Design the swinging arm that carries a floor robot's right drive wheel and holds its motor and gears. Datum: the pivot axis, on the motor's mounting face; x forward, y up, z outward.

- Motor: on the pivot axis, inboard, 24.4 across, 30.8 long, two M3 holes 17 apart.
- Gear pins, 2 mm: (9.4, 0), (21.6, 2.2), (37.2, 2.2). Axle: (53.9, 0), in a 5 × 8 × 2.5 bush. Gear tips reach 7.4, 9.4, 12.1 and 13.0 from these axes, between z 1.65 and 10.85. Round the pins, the gears' inboard ends are hollowed 4.5 across, up to z 3.35, which leaves room for bosses.
- A cover closes the gears at z 11 and carries the outer pivot.
- Inner pivot: a 27.9 mm bearing, open below, at z −20 to −22.
- Tyre: 70 across, z −0.5 to −17.5; its hub's face is at −5.7.
- A spring hook with a 5.3 mm mouth pulls forward with 16 N at (−4, 24.5), z 7.3.
- A switch plunger 28 above the pivot, z −1.9 to 0.9, stays pressed until the wheel has dropped 20.

Wheel load is 15.4 N, the drop 28°. Dust and hair everywhere. 60,000 yearly.

The motor lies on the pivot axis, so one sleeve can do two jobs. It houses the motor, and its end, 27.6 mm across, is the inner journal. The motor then only turns as the arm drops, and its leads hardly move.

The rest is a tub with 1.5 mm floor and walls that follows the gears. PA6-GF30 keeps the shafts' distances under load and can be moulded in one piece, parted at the tub's floor.

The three pins are pressed 2.6 mm into bosses. The axle's bush sits at the end of a boss that reaches 5 mm into the wheel. That puts it 4.8 mm from the tyre's middle and keeps the axle's overhang short.

The spring's post is 4.8 mm thick, so the hook's mouth passes over it. A cover screw goes into its end, which supports the post on both sides of the pull. Behind it a cam of 28.3 mm radius holds the switch. Its rim is 5 mm wide, so it covers the whole plunger.

The part in CadQuery (millimetres):

```python
"""Right arm."""

import math
import cadquery as cq

THIN = 2
CASE_WALL = 1.5
DRAFT, UNDRAFTED = 0.6, 3  # degrees; walls up to this depth stand straight
SEAT = 3
TIGHT = 0.02
SMALL_BOSS_R = 2.3
SMALL_PILOT_R = 0.88
LEAD_IN = 0.3
WHEEL_STAGES = [(10, 28, 0.5), (14, 36, 0.5), (13, 39, 0.6), (11, 31, 0.8)]
SHIFT = 0.3
CASE_H = 11
PIN_R = 1
PIN_FLOOR = 0.6
PIN_BOSS = 1.7
TIP_ROOM = 0.45
GEAR_PIN_SEAT_R = 0.99
CENTRE_TRIM = 0.1  # shafts of module 0.5 stand so much closer, since the teeth push them apart by their play
MOTOR_R, MOTOR_BOSS_R, MOTOR_SCREW_R, MOTOR_THREAD = 12.2, 3.2, 8.5, 3  # size 370: M3 at 17 mm
ARM_ARCH = 10
SLEEVE_R, JOURNAL_R, SLEEVE_L, HORN, HORN_R = 15, 13.8, 19.6, (-4, 24.5), 3.5
AXLE_R = 2.5
BUSH_R = 4
AXLE_BOSS_L = 5.5
BUSH_L = 2.5
CAM_ANGLE, CAM_END_R, CAM_RIM = 15, 6, 3  # the cam behind the horn


def polar(r, angle, about=(0, 0)):
    return about[0] + r * math.cos(math.radians(angle)), about[1] + r * math.sin(math.radians(angle))


def direction(a, b):
    return math.degrees(math.atan2(b[1] - a[1], b[0] - a[0]))


def belt(z, *circles):
    """Circles (centre, radius), listed counterclockwise, and the tangents that join them."""
    leave = [
        direction(a, b) - math.degrees(math.acos((ra - rb) / math.dist(a, b)))
        for (a, ra), (b, rb) in zip(circles, circles[1:] + circles[:1])
    ]
    wire = cq.Workplane("XY", origin=(0, 0, z))
    for i, (at, r) in enumerate(circles):
        start = leave[i - 1]
        sweep = (leave[i] - start) % 360
        first = polar(r, start, at)
        wire = wire.lineTo(*first) if i else wire.moveTo(*first)
        wire = wire.threePointArc(polar(r, start + sweep / 2, at), polar(r, start + sweep, at))
    return wire.close()


def sector(r0, r1, a0, a1):
    middle = (a0 + a1) / 2
    return (
        cq.Workplane("XY")
        .moveTo(*polar(r0, a0))
        .lineTo(*polar(r1, a0))
        .threePointArc(polar(r1, middle), polar(r1, a1))
        .lineTo(*polar(r0, a1))
        .threePointArc(polar(r0, middle), polar(r0, a0))
        .close()
    )


def draft(start, end):
    return DRAFT if abs(end - start) > UNDRAFTED + 0.01 else 0


def drafted(start, end, *belts):
    """Belts extruded from start to end, where they are narrower."""
    solids = [belt(start, *circles).extrude(end - start, taper=draft(start, end)) for circles in belts]
    body = solids[0]
    for solid in solids[1:]:
        body = body.union(solid)
    return body


def discs(start, end, r, points=((0, 0),), angle=None):
    angle = draft(start, end) if angle is None else angle
    return cq.Workplane("XY", origin=(0, 0, start)).pushPoints(list(points)).circle(r).extrude(end - start, taper=angle)


def lead_in(z, way, r, points):
    """Chamfers the mouths of bores that run up (1) or down (-1) from z."""
    return discs(z, z + way * 2 * LEAD_IN, r + LEAD_IN, points, angle=45)


def centres(stage):
    return (stage[0] + stage[1]) * stage[2] / 2 - (CENTRE_TRIM if stage[2] == 0.5 else 0)


ARM_FALL = -math.degrees(math.asin(centres(WHEEL_STAGES[1]) * math.sin(math.radians(ARM_ARCH)) / centres(WHEEL_STAGES[3])))
ARM_AXES = [(0, 0)]
for stage, way in zip(WHEEL_STAGES, (0, ARM_ARCH, 0, ARM_FALL)):
    ARM_AXES.append(polar(centres(stage), way, ARM_AXES[-1]))
ARM_RADII = [SLEEVE_R] + [module * (wheel / 2 - SHIFT + 1) + TIP_ROOM + CASE_WALL for pinion, wheel, module in WHEEL_STAGES]
ARM_EARS = [HORN, polar(ARM_RADII[2] + 1.4, 100, ARM_AXES[2]), polar(ARM_RADII[4] + 1.4, 40, ARM_AXES[4])]
HORN_ANGLE, CAM_R = math.degrees(math.atan2(HORN[1], HORN[0])), math.hypot(*HORN) + HORN_R


def case_plan(inset=0):
    motor, first, second, third, last = [(at, r - inset) for at, r in zip(ARM_AXES, ARM_RADII)]
    return [
        (motor, (ARM_AXES[1], SLEEVE_R - inset - 4)),
        (first, second),
        (second, last, third),  # the lower wall runs straight past the third wheel
    ]


def ear_plan(ear, axis, ear_r=SMALL_BOSS_R + 0.2):
    return (ear, ear_r), (polar(6, direction(ear, axis), ear), ear_r + 1.5)


def horn_and_cam(end):
    """The cam holds the drop switch pressed until the wheel hangs 20 mm down."""
    cam_end = HORN_ANGLE + CAM_ANGLE
    horn_plate = (HORN, HORN_R), ((-3, SLEEVE_R - 2), 6)
    cam_tip = (polar(CAM_R - CAM_END_R - 0.02, cam_end), CAM_END_R), (polar(SLEEVE_R - 3, cam_end), CAM_END_R + 0.5)
    return drafted(0, end, horn_plate, cam_tip).union(sector(SLEEVE_R - 2, CAM_R, HORN_ANGLE + 0.5, cam_end).extrude(end))


axle = ARM_AXES[-1]
ears = [ear_plan(ARM_EARS[1], ARM_AXES[2]), ear_plan(ARM_EARS[2], ARM_AXES[4])]
arm = drafted(0, CASE_H, *case_plan(), *ears).cut(drafted(CASE_H, CASE_WALL, *case_plan(CASE_WALL)))

arm = arm.union(horn_and_cam(THIN).cut(discs(0, THIN, SLEEVE_R - 1)))
# the cam's rim, under all of the plunger
rim = sector(CAM_R - 2.6, CAM_R + 1, HORN_ANGLE - 5, HORN_ANGLE + CAM_ANGLE + 9).extrude(-CAM_RIM)
arm = arm.union(horn_and_cam(-CAM_RIM).intersect(rim))
arm = arm.union(discs(THIN, CASE_H, SMALL_BOSS_R + 0.1, [HORN]))

# The motor's sleeve, whose end is the inner journal, and the axle's boss
arm = (
    arm.union(discs(0.5, -SLEEVE_L, SLEEVE_R - 0.2, angle=1))
    .union(discs(-SLEEVE_L, -SLEEVE_L - SEAT, JOURNAL_R, angle=1))
    .cut(discs(-SLEEVE_L - SEAT, 0, MOTOR_R + 0.5, angle=1))
    .union(discs(0.5, -AXLE_BOSS_L, BUSH_R + 1.8, [axle]))
    .cut(discs(-AXLE_BOSS_L, CASE_WALL, AXLE_R + 0.7, [axle]))
)

# The axle's bushes lie here and in the cover, each shut in between its shoulder and the wheel or the axle gear
arm = arm.cut(discs(-AXLE_BOSS_L, -AXLE_BOSS_L + BUSH_L, BUSH_R - 2 * TIGHT, [axle]))
arm = arm.cut(lead_in(-AXLE_BOSS_L, 1, BUSH_R - 2 * TIGHT, [axle]))

# The motor's boss and screws
arm = arm.cut(discs(-0.1, CASE_WALL + 0.1, MOTOR_BOSS_R + 0.05))
arm = arm.cut(discs(-0.1, CASE_WALL + 0.1, MOTOR_THREAD / 2 + 0.1, [(0, MOTOR_SCREW_R), (0, -MOTOR_SCREW_R)]))

# The tub's bosses, into which the gear pins are pressed
mouth, pins = CASE_WALL + PIN_BOSS, ARM_AXES[1:-1]
arm = (
    arm.union(discs(mouth, 0, PIN_R + 1, pins, angle=0))
    .cut(discs(mouth, PIN_FLOOR, GEAR_PIN_SEAT_R, pins, angle=0))
    .cut(lead_in(mouth, -1, GEAR_PIN_SEAT_R, pins))
)

arm = arm.cut(discs(CASE_H, CASE_WALL, SMALL_PILOT_R, ARM_EARS))

result = arm
```
